Supports the middle third of a guide rail and the joint of two gear racks on a welded tube beam. One a machine, 120 a year.

Datum: the rack joint along the beam, and the rail's centre line in height.

- Rail: 2080 mm long from x = −1058, 20 mm wide; M5 screws at 60 mm pitch, one at x = −18.3.
- Racks: 24 × 24 mm, foot 27 mm above the rail's centre line, teeth upwards. M6 × 25 screws at x = ±62.8, ±188.5 and ±314.2, 9 mm above the foot, with 17 mm of rack under their heads.
- Both racks are to be fixed lengthwise close to their joint, by 6 mm pins at x = ±31.4 on the screws' line.
- Rail and racks seat in one plane, 9.2 mm off the tube.
- Drive force: 1680 N along the rack. The rail pulls outwards with 700 N.
- Coolant mist.

Rail and rack must stay parallel or the pinion's backlash changes along the travel, so one bar carries both. S235 flat, 60.3 mm wide and 692 mm long, is welded to the beam. After stress relief it is milled and ground together with its neighbours.

Two seats are sunk 2 mm. What stays between them is a rib 11 mm wide, whose upper face carries the rack's foot. A 6 mm shoulder at the lower edge locates the rail. The rack seat is 17.3 mm high, so the teeth stand clear above the bar.

The two pin holes are reamed to 5.98 mm for a press fit. With the racks pinned beside their joint, the tooth pitch across it holds, and heat moves only their far ends. One pin could carry the whole drive force: 1680 N / 28 mm² = 60 MPa. Rack screws find 8 mm of thread in the 9.2 mm thickness.

The part in FreeCAD (millimetres):

```python
"""Upper pad. x = 0 is the middle of the machine, and the racks meet at x = -491.7; y = 0 is the seat and z = 0 the middle of the rail."""

import math
import FreeCAD as App
import Part
from FreeCAD import Vector

Y = Vector(0, 1, 0)
INCH = 25.4
DOWEL_FIT = 0.02
BEAM_LEFT, BEAM_RIGHT = -1560, 540
PAD, X_RAIL_Z, X_RAIL_L = 9.2, 40, 2080
X_RAIL_START = (BEAM_LEFT + BEAM_RIGHT - X_RAIL_L) / 2
LOWER_PAD_W, UPPER_PAD_W, SHOULDER_W, SHOULDER_H = 1.25 * INCH, 2.375 * INCH, 6, 2  # rails and racks lie against a shoulder
UPPER_PADS = 3
PAD_GAP = 2
GUIDE = {20: dict(w=20)}
RAIL_PITCH = 60
RAIL_END = 20
MODULE = 2
TOOTH = math.pi * MODULE
X_RACK_TEETH = 160
RACK_HOLE_STEP = 20
RACK_HOLE_Z = 9
ARM_X = -328
X_RACK_Z = 67
X_PINION_X = -38
X_RACK_START = ARM_X + X_PINION_X - 180 * TOOTH


def block(x, y, z):
    """A box between two limits on each axis."""
    return Part.makeBox(x[1] - x[0], y[1] - y[0], z[1] - z[0], Vector(x[0], y[0], z[0]))


def holes(points, way, d, depth):
    return [Part.makeCylinder(d / 2, depth, p, way) for p in points]


def rail_holes(length):
    return [RAIL_END + k * RAIL_PITCH for k in range((length - 2 * RAIL_END) // RAIL_PITCH + 1)]


def rack_holes(teeth):
    return [k * TOOTH for k in range(RACK_HOLE_STEP // 2, teeth, RACK_HOLE_STEP)]


def rack_dowels(teeth):
    return [k * TOOTH for k in (RACK_HOLE_STEP // 4, teeth - RACK_HOLE_STEP // 4)]


def points_of(places, points):
    return [place + p for place in places for p in points]


X_PAD_EDGE = GUIDE[20]["w"] / 2 + SHOULDER_W
UPPER_PAD_PITCH = (X_RAIL_L + PAD_GAP) / UPPER_PADS
UPPER_PAD_SPANS = [(X_RAIL_START + k * UPPER_PAD_PITCH, X_RAIL_START + (k + 1) * UPPER_PAD_PITCH - PAD_GAP) for k in range(UPPER_PADS)]


def pad_seats(span, with_rack):
    heights = [(-GUIDE[20]["w"] / 2, X_PAD_EDGE)] + [(X_RACK_Z - X_RAIL_Z, UPPER_PAD_W - X_PAD_EDGE)] * with_rack
    return [(span, (-SHOULDER_H, 0), z) for z in heights]


span = UPPER_PAD_SPANS[1]
with_rack = True

racks = [Vector(X_RACK_START + k * X_RACK_TEETH * TOOTH, 0, X_RACK_Z + RACK_HOLE_Z - X_RAIL_Z) for k in range(2)]
drilled = {5: [Vector(X_RAIL_START + x, 0, 0) for x in rail_holes(X_RAIL_L)]}
if with_rack:
    drilled[6] = points_of(racks, [Vector(x, 0, 0) for x in rack_holes(X_RACK_TEETH)])
    drilled[6 - DOWEL_FIT] = points_of(racks, [Vector(x, 0, 0) for x in rack_dowels(X_RACK_TEETH)])

part = block(span, (-SHOULDER_H, PAD), (-X_PAD_EDGE, (UPPER_PAD_W if with_rack else LOWER_PAD_W) - X_PAD_EDGE))
for seat in pad_seats(span, with_rack):
    part = part.cut(block(*seat))
for d, points in drilled.items():
    part = part.cut(holes([p for p in points if span[0] < p.x < span[1]], Y, d, PAD))

result = part.removeSplitter()
Part.show(result)
```
